The top disc of a swivel drive carries the tool and shares out signals to six sensors on it. Datum: underside z = 0, swivel axis z.

- Disc below: 63 mm across, with a 58 mm recess 1 mm deep; M5 threads on radius 21.5 at 27° and 207°; a 4 mm dowel on radius 25 at 150°, 5 mm proud.
- Tool: four M6 on radius 13 at 45°, 135°, 225°, 315°, with 9 mm sleeves.
- Six M8 sockets facing outward: thread M8 × 0.5, 5.5 mm long, flying leads behind.
- Circuit board: 34 mm, 1 mm thick, with 7.8 mm ears to M3 screws on radius 21.5 at 90° and 270°; connectors 2.9 mm high beneath.
- Flat cable: a loop out to radius 24 at 315°.
- Loads: 5 kg, 60 mm above the tool face; torque 8.6 N m.
- 1,200 a year.

Tool threads and electronics share one disc, so its height is a stack. The board lies on a ledge at z 4.5, which gives its connectors 3.5 mm below it. The tool's M6 holes come down from the top face at z 17 and stop at z 6, leaving 1 mm above the board's room.

It is turned from 6061, pocketed from below, then drilled and anodised. The tool's M6 holes are finished with a flat end mill: a 5 mm drill's point is 1.5 mm long, and would break through the 1 mm above the board's room. The sockets' threads are cut in an indexing jig.

The sockets stand at 0°, 69°, 111°, 180°, 249° and 291°. Even steps from 0° would put one at 300°, in the way of the cable's loop at 315°. Behind each socket a well, 8.6 mm wide and 12 mm deep, takes its leads.

A 57.95 mm spigot centres the disc. It stands on the spigot, with a 0.1 mm seam at the rim. Two M5 screws with sunk heads clamp it. If they slipped, the dowel would take 8.6 N m / 25 mm = 344 N, or 27 MPa in shear.

The model, in build123d:

```python
"""Signal disc."""

from math import cos, radians, sin, tan
from build123d import *

SLEEVE_D = 9
LEAD = 0.3  # chamfer at the mouth of a fit
FLANGE_R = 13
DOG_ANGLE = 45
PANEL_THREAD = 8
TAPE_ANGLE = DOG_ANGLE - 90
LINES = [0, 90, 180, 270]  # the tool's holes lie midway between these angles
DISC_D = 63
SIGNAL_H = 17
SEAM = 0.1
TOP_CHAMFER = (2.5, 1.4)
REGISTER_D, REGISTER, REGISTER_PLAY = 58, 1, 0.05
TIE_R, TIE_ANGLE, TIE_HEAD_D, TIE_HEAD = 21.5, 27, 9.8, 5.4
DOWEL_D = 4
DOWEL_R = 25
DOWEL_ANGLE = 150
DOWEL_HOLE = 6
DOWEL_SLIP_D = 4.03
TOOL_RECESS, TOOL_LEAD = 2.6, 0.15
TOOL_TAP, TOOL_DRILL = 9.4, 11
SOCKET_Z, SOCKETS = 7.5, [0, 69, 111, 180, 249, 291]
WELL_R, WELL_D, WELL = 21.5, 8.6, 12  # room behind each socket
BOARD_PLAY = 0.5
BOARD_TAP = 5
BOARD_DRILL = 6.5
BOARD_D, BOARD_EAR, LEDGE_Z, BOARD_RELIEF_D, BOARD_RELIEF = 34, 7.8, 4.5, 33, 0.5  # the distributor board hangs parts down
BOARD_SCREWS = [(0, -WELL_R), (0, WELL_R)]
COARSE = {2.5: 0.45, 3: 0.5, 4: 0.7, 5: 0.8, 6: 1}
CLEARANCE = {5: 5.5, 6: 6.6}
UP, DOWN = (0, 0, 1), (0, 0, -1)


def polar(r, angle):
    return r * cos(radians(angle)), r * sin(radians(angle))


FLANGE_HOLES = [polar(FLANGE_R, 45 + a) for a in LINES]
TIES = [polar(TIE_R, TIE_ANGLE + a) for a in (0, 180)]
DOWEL = polar(DOWEL_R, DOWEL_ANGLE)


def half_section(outline):
    """The half section of a round piece from its (diameter, z) corners."""
    with BuildSketch(Plane.XZ) as section:
        Polygon(*[(d / 2, z) for d, z in outline], align=None)
    return section.sketch


def holes(places, way, steps):
    """Cuts a stepped hole, given as (diameter, depth) corners, from each place along way."""
    outline = [(0, 0), *steps] + [(0, steps[-1][1])] * (steps[-1][0] > 0)
    with BuildPart(mode=Mode.PRIVATE) as cutter:
        revolve(half_section(outline), Axis.Z)
    add([Plane(place, z_dir=way).location * cutter.part for place in places], mode=Mode.SUBTRACT)


def level(points, z):
    return [(x, y, z) for x, y in points]


def point_length(d):
    return d / 2 / tan(radians(59))


def plain(d, depth, start=0):
    return [(d, start), (d, depth)]


def drilled(d, depth, start=0):
    return [*plain(d, depth, start), (0, depth + point_length(d))]


def recess(d, depth, lead=LEAD):
    return [(d + 2 * lead, 0), *plain(d, depth, lead)]


def tapped(d, thread, depth, start=0):
    return [*plain(d, thread, start), *drilled(d - COARSE[d], depth, thread)]


def board_room():
    """A round middle, with an arm to each socket, to the board's screws and for the flat cable's loop."""
    with BuildSketch() as section:
        Circle(BOARD_D / 2 + BOARD_PLAY)
        for angle in (*SOCKETS, 90, 270, TAPE_ANGLE):
            SlotCenterPoint(polar(WELL_R / 2, angle), polar(WELL_R, angle), BOARD_EAR + 2 * BOARD_PLAY)
        offset(amount=1)
        offset(amount=-1)
    return section.sketch


WELLS = [polar(WELL_R, a) for a in SOCKETS]

spigot, rim = REGISTER_D - REGISTER_PLAY, REGISTER + SEAM
with BuildPart() as disc:
    revolve(half_section([(0, 0), (spigot - 2 * LEAD, 0), (spigot, LEAD), (spigot, rim), (DISC_D, rim), (DISC_D, SIGNAL_H - TOP_CHAMFER[1]), (DISC_D - 2 * TOP_CHAMFER[0], SIGNAL_H), (0, SIGNAL_H)]), Axis.Z)
    # room for the board and the leads
    extrude(board_room(), LEDGE_Z, dir=UP, mode=Mode.SUBTRACT)
    holes([(0, 0, LEDGE_Z)], UP, plain(BOARD_RELIEF_D, BOARD_RELIEF))
    holes(level(WELLS, 0), UP, plain(WELL_D, WELL))
    holes(level(BOARD_SCREWS, LEDGE_Z), UP, tapped(3, BOARD_TAP, BOARD_DRILL))
    holes([(*DOWEL, 0)], UP, [(DOWEL_D + 2 * LEAD, 0), *drilled(DOWEL_SLIP_D, DOWEL_HOLE, LEAD)])
    for angle in SOCKETS:
        holes([(*polar(DISC_D / 2, angle), SOCKET_Z)], (*polar(-1, angle), 0), plain(PANEL_THREAD, DISC_D / 2 - WELL_R))  # M8 x 0.5
    # tool face
    holes(level(FLANGE_HOLES, SIGNAL_H), DOWN, [*recess(SLEEVE_D, TOOL_RECESS, TOOL_LEAD), *plain(6, TOOL_TAP, TOOL_RECESS), *plain(6 - COARSE[6], TOOL_DRILL, TOOL_TAP)])
    holes(level(TIES, SIGNAL_H), DOWN, [*plain(TIE_HEAD_D, TIE_HEAD), *plain(CLEARANCE[5], SIGNAL_H, TIE_HEAD)])

result = disc.part
```
